Inside an off-road vehicle's front bay, something has to carry two batteries, a hydraulic valve block and a control box, about 100 kg in all, through jolts of 5 g. It rests on two floor beams whose tops are level, with inner faces 1,040 mm apart and outer faces 1,090. A bulkhead limits it to the rear.

With zero on the centre line at that bulkhead, the battery frame, which is welded on, covers 48 to 432 mm forward and 130 to 510 to the right. The valve block has four M8 bolts at ±115 by ±55 about a point 240 forward, 10 right. The control box has four M8 mounts at ±118 by ±168 about 250 forward, 330 left, and covers up to 436 forward. We build 20 a year.

A flat plate is enough if it can span the beams, so I check that first. The 100 kg and the plate's own 31 kg, spread over 1.04 m, give 167 N m. A section 440 wide and 8 thick has 4,690 mm³, so the stress is 36 MPa at rest and about 180 MPa at 5 g. S355 carries that without ribs, and the top stays clear for the units.

The plate is 440 × 1,140 mm, laser cut with 10 mm corners. It reaches 25 mm past each beam's outer face, which leaves a ledge for a fillet weld, and stops 10 mm short of the bulkhead. Its front edge lies just beyond the control box.

The eight mounting holes are tapped M8 in the plate. Valve block and control box can then be unbolted from above, where the only access is.

The model, in build123d:

```python
"""Tray. x runs to the rear and y to the right, with the bulkhead at x = 150 and the beams' tops at z = 0."""

from build123d import *

PLATE = 8
BEARER = (120, 1140, 25)
TRAY_X = (-300, 140)
VALVES_AT, VALVE_BOLT = (-90, 10), (115, 55)
CONTROL_AT = (-100, -330)
CONTROL_FOOT = (118, 168)


def corners(x, y, about=(0, 0)):
    return [(about[0] + i * x, about[1] + j * y) for i in (-1, 1) for j in (-1, 1)]


def holes(points, d):
    with Locations(*points):
        Circle(d / 2, mode=Mode.SUBTRACT)


with BuildPart() as tray:
    with BuildSketch():
        with Locations((sum(TRAY_X) / 2, 0)):
            RectangleRounded(TRAY_X[1] - TRAY_X[0], BEARER[1], 10)
        holes(corners(*CONTROL_FOOT, CONTROL_AT), 8)
        holes(corners(*VALVE_BOLT, VALVES_AT), 8)
    extrude(amount=PLATE)

result = tray.part
```
